This part joins a crawler's camera head to its lift arms. x runs back along the camera axis from 5 mm behind the head's joint face, y toward the far arm, z up.

- Head plug: 30 mm, seated at x = 13. Its 35.6 × 2.2 mm flange is clamped at x = -5 by a grooved collar of 33 mm bore. An O-ring 27 × 1.5 in a 27.6 mm groove of the plug, at x = -0.5, seals it in its bore.
- Contact socket: 23 × 4 mm behind the plug; 2 mm key pin at z = 14.
- Arms: inner faces at y = ±19. A hollow 7.97 mm pin joins them at x = 41.8, z = 22.9; flanged bushes have 0.45 mm collars.
- Levelling link: 5 mm thick, centred on y = 1.5, on a 4 mm pin at x = 24.8, z = 11.9. It swings from 8° above to 80.5° below horizontal, rearward. Force up to 270 N, with the lift fully down.
- Six wires come through the hollow pin from +y into a dry room, closed by a gasketed cover from y = 13.5.

The link swings almost straight down, so its slot has to be open above and below. I cut it 5.6 mm wide right through the rear. The block becomes two cheeks joined at the front, where the head's bore ends 1.7 mm short of the slot.

That slot is wet and the wires must stay dry. Their pocket lies in the far cheek, with 3 mm of wall to the slot. The hollow pin crosses that wall in an 8.05 mm bore with a 20° lead-in, so its O-ring isn't shaved. A 5 mm hole leads from the pocket to the contact socket.

The head's bore squeezes an O-ring too, and a 0.6 mm chamfer at 45° can shave the ring whenever the head is put in. So this mouth also has a 20° lead-in, but 1 mm long: it opens the mouth to 30.7 mm, and the ring stands 30.6 mm across. The 0.6 mm length of the pin bore's lead-in would open it to only 30.4 mm.

At the front, a flange like the plug's, 35.6 × 2.2 mm, lets one collar clamp both. With its cover on, the block is 37 mm wide, which leaves 0.5 mm a side for the bush collars.

The loads are small and the piece hangs on the lift, so it is 6061-T6, milled from a block.

The part in FreeCAD (millimetres):

```python
"""Carrier."""

import math
import FreeCAD as App
import Part
from FreeCAD import Vector

PITCH = {1.6: 0.35, 2: 0.4, 2.5: 0.45, 3: 0.5, 4: 0.7, 5: 0.8, 6: 1}
GASKET_GAP = 0.4
SEAL_LEAD, SEAL_LEAD_ANGLE = 0.6, 20  # the lead-in of a bore that squeezes an O-ring, after ISO 3601-2
SIDES = (-1, 1)
PIVOT = Vector(-66, 0, 199)
ARM_LENGTH = 160
ARM_ANGLE = 18
LIFT_HALF = 18.5
LINK_PIVOT = Vector(-17, 1.5, -11)
LINK_SLOT = 5.6
LINK_WALLS = [LINK_PIVOT.y + s * LINK_SLOT / 2 for s in SIDES]
REACH = App.Rotation(Vector(0, 1, 0), ARM_ANGLE).multVec(Vector(-ARM_LENGTH, 0, 0))
PIN_BORE = 8.05
CARRIER_AT = Vector(-260, 0, 225.5)
CARRIER_PIVOT = PIVOT + REACH - CARRIER_AT
CARRIER_SPLIT, CARRIER_STEP, CARRIER_FLOOR, CARRIER_WIRE_WAY = 13.5, 14.5, 7.3, 8.5
CARRIER_SCREWS = [(21, -11), (55, -10), (56, 7.5), (19, 19.5)]
PLUG_SEAT, CAMERA_SOCKET = 13, 23
COLLAR_BORE = 33
FLANGE_D, FLANGE_T, CAMERA_KEY_R = 35.6, 2.2, 14
WAYS = {"-X": (-1, 0, 0), "+Y": (0, 1, 0), "-Y": (0, -1, 0)}


def at_y(y):
    """The placement for a profile in (x, z)."""
    return App.Placement(Vector(0, y, 0), App.Rotation(Vector(1, 0, 0), 90))


def box(u0, u1, v0, v1, radius=0):
    return [(u, v, radius) if radius else (u, v) for u, v in ((u0, v0), (u1, v0), (u1, v1), (u0, v1))]


def outline(corners, plane=App.Placement()):
    """A closed face through corners (u, v); a third number rounds that corner."""
    points = [Vector(c[0], c[1], 0) for c in corners]
    bends = []
    for i, corner in enumerate(corners):
        p = points[i]
        if len(corner) < 3:
            bends.append((p, None, p))
            continue
        radius = corner[2]
        back = (points[i - 1] - p).normalize()
        ahead = (points[(i + 1) % len(points)] - p).normalize()
        half = back.getAngle(ahead) / 2
        inward = (back + ahead).normalize()
        reach = radius / math.tan(half)
        middle = p + inward * (radius / math.sin(half) - radius)
        bends.append((p + back * reach, middle, p + ahead * reach))
    edges = []
    for i, (start, middle, end) in enumerate(bends):
        edges.append(Part.LineSegment(bends[i - 1][2], start).toShape())
        if middle is not None:
            edges.append(Part.Arc(start, middle, end).toShape())
    face = Part.Face(Part.Wire(edges))
    face.Placement = plane
    return face


def extrude_both(face, way):
    """Extrude a face by way, and as far the other way."""
    return face.translated(way * -1).extrude(way * 2)


def hole(face, point, d, depth, lead=0, lead_depth=None):
    """The tools for a hole at a point in a face that looks that way."""
    inward = Vector(*WAYS[face]) * -1
    tools = [Part.makeCylinder(d / 2, depth, point, inward)]
    if lead:
        tools.append(Part.makeCone(d / 2 + lead, d / 2, lead_depth or lead, point, inward))
    return tools


def seal_bore(face, point, d, depth, lead=SEAL_LEAD):
    """A bore that an O-ring is pushed into."""
    return hole(face, point, d, depth, lead * math.tan(math.radians(SEAL_LEAD_ANGLE)), lead)


def tapped(face, point, size, depth):
    """A blind tapped hole, drilled two pitches deeper."""
    return hole(face, point, size, depth) + hole(face, point, size - PITCH[size], depth + 2 * PITCH[size])


CARRIER = [(0, -16.5), (61, -16.5, 1), (67, 4.5, 2), (46.5, 30, 6), (37, 30, 4), (33, 24.5, 6.5), (13, 24.5, 1), (9, 21, 6.5), (0, 21)]
CARRIER_POCKET = [(17.5, -4, 3.2), (32, -4, 3.2), (46.2, 13.5, 3.2), (46.2, 27.2, 3.2), (38.5, 27.2, 3.2), (28.5, 7.7, 3.2), (17.5, 7.7, 3.2)]

link_pin = CARRIER_PIVOT + LINK_PIVOT
up = Vector(0, 0, 30)

carrier = extrude_both(outline(CARRIER, at_y(0)), Vector(0, LIFT_HALF, 0))
for s in SIDES:
    carrier = carrier.cut(extrude_both(outline([(0, s * 16.8), (7, s * LIFT_HALF), (0, s * LIFT_HALF)]), up))
collar = outline([(-5, 0), (-5, FLANGE_D / 2), (FLANGE_T - 5, FLANGE_D / 2), (FLANGE_T - 5, COLLAR_BORE / 2), (0, COLLAR_BORE / 2), (0, 0)])
carrier = carrier.fuse(collar.revolve(Vector(0, 0, 0), Vector(1, 0, 0), 360)).removeSplitter()

cuts = seal_bore("-X", Vector(-5, 0, 0), 30, 5 + PLUG_SEAT, lead=1)  # the head plug, with its O-ring 27 x 1.5
cuts += hole("-X", Vector(-5, 0, 0), CAMERA_SOCKET, 9 + PLUG_SEAT)
cuts += hole("-X", Vector(PLUG_SEAT + 4, CARRIER_WIRE_WAY, 0), 5, 5)
cuts += hole("-X", Vector(PLUG_SEAT, 0, CAMERA_KEY_R), 2.03, 4.2)
cuts.append(extrude_both(outline(box(18.7, 80, *LINK_WALLS, 2.7)), up))
cuts.append(extrude_both(outline(box(CARRIER_STEP, 80, CARRIER_SPLIT - GASKET_GAP, 20)), up))
cuts.append(outline(CARRIER_POCKET, at_y(CARRIER_FLOOR)).extrude(Vector(0, 10, 0)))
cuts += hole("-Y", Vector(CARRIER_PIVOT.x, -LIFT_HALF, CARRIER_PIVOT.z), 10, 2.6, lead=0.3)
cuts += seal_bore("+Y", Vector(CARRIER_PIVOT.x, CARRIER_FLOOR, CARRIER_PIVOT.z), PIN_BORE, CARRIER_FLOOR + LIFT_HALF)  # the pivot pin, with its O-ring 6 x 1.2
cuts += hole("+Y", Vector(link_pin.x, CARRIER_SPLIT - GASKET_GAP, link_pin.z), 3.98, 19.5, lead=0.3)
for x, z in CARRIER_SCREWS:
    cuts += tapped("+Y", Vector(x, CARRIER_SPLIT - GASKET_GAP, z), 3, 5.5)
for tool in cuts:
    carrier = carrier.cut(tool)

result = carrier.removeSplitter()
Part.show(result)
```
